A flanged resistor that absorbs the imbalance between two RF power stages gives off up to 17 W, and a plate under it must pass this heat into a 1.5 mm steel deck. Measured from the centre of the circuit board above and from the deck's top, the board is 1.6 mm thick with its underside 6.5 mm up; the resistor stands in an opening at (0, 82), its flange 9.5 mm in x by 25 mm in y with screw holes 18.4 mm apart in y, and its tabs, 3.1 mm above the flange's underside, must rest on the board's top. Coil legs of 2.5 mm wire at RF voltage poke 1 mm below the board at x = ±20, y = 74, 38, 16 and -20, standoffs leave 69 mm of width, socket pins begin at y = 97, and 300 sets a year go into indoor equipment cases.

Thin steel spreads heat poorly, so the resistor needs a better conductor between it and the deck. A flat aluminium plate, 64 x 106 mm, is cut from 5 mm sheet, then drilled and tapped. The flange covers 2.4 cm² and the plate about 63 cm², so 17 W falls from 7 W/cm² to an average of 0.27 W/cm² at the deck.

- **Thickness:** the board's top is 6.5 + 1.6 = 8.1 mm above the deck and the tabs are 3.1 mm above the flange's underside. The difference, 5 mm, lets the tabs lie flat for soldering.
- **Six 10 mm holes:** without them the coil legs would end 0.5 mm above earthed metal. The holes leave 3.75 mm round each leg.
- **Ends:** the plate runs from y = -10 to 96, short of the last two coil legs and the socket pins.
- **Threads:** two M3 holes hold the resistor. Four more, 24 x 90 mm apart, take screws from under the deck, so no heads stand up beneath the board.

The model, in build123d:

```python
"""Load plate. x and y are measured from the board's centre; z = 0 is the plate's top, 5 mm above the deck's top."""

from build123d import *

CUT = Mode.SUBTRACT


def corners(place, dx, dy, z=0):
    return [place * Pos(i * dx / 2, j * dy / 2, z) for i in (-1, 1) for j in (-1, 1)]


def pair(place, dx, dy, z=0):
    return [place * Pos(i * dx / 2, i * dy / 2, z) for i in (-1, 1)]


T = 1.5
COIL_L = 36
COIL_X = 20
COIL_YS = (56, -2)
COIL_SPOTS = [(k * COIL_X, y) for y in COIL_YS for k in (-1, 1)]
COIL_LEGS = [leg for spot in COIL_SPOTS for leg in pair(Pos(*spot), 0, COIL_L)]
LOAD_Y = 82
LOAD_HOLES = 18.4
LOAD_PLATE, LOAD_PLATE_T, LOAD_PLATE_Y, LOAD_PLATE_HOLES = (64, 106), 5, 43, (24, 90)
LOAD_THREADS, LOAD_PLATE_THREADS = pair(Pos(0, LOAD_Y), 0, LOAD_HOLES), corners(Pos(0, LOAD_PLATE_Y), *LOAD_PLATE_HOLES)


def rounds(*steps, mode=Mode.ADD):
    """Cylinders on the z axis: (diameter, from, to)."""
    for d, low, high in steps:
        with Locations((0, 0, (low + high) / 2)):
            Cylinder(d / 2, high - low, mode=mode)


def block(width, length, low, high, mode=Mode.ADD):
    with Locations((0, 0, (low + high) / 2)):
        Box(width, length, high - low, mode=mode)


def holes(places, d, depth=T):
    with Locations(*places):
        rounds((d, -depth, 0), mode=CUT)


with BuildPart() as plate:
    with Locations((0, LOAD_PLATE_Y)):
        block(*LOAD_PLATE, -LOAD_PLATE_T, 0)
    holes(COIL_LEGS, 10, LOAD_PLATE_T)
    holes(LOAD_THREADS + LOAD_PLATE_THREADS, 3, LOAD_PLATE_T)

result = plate.part
```
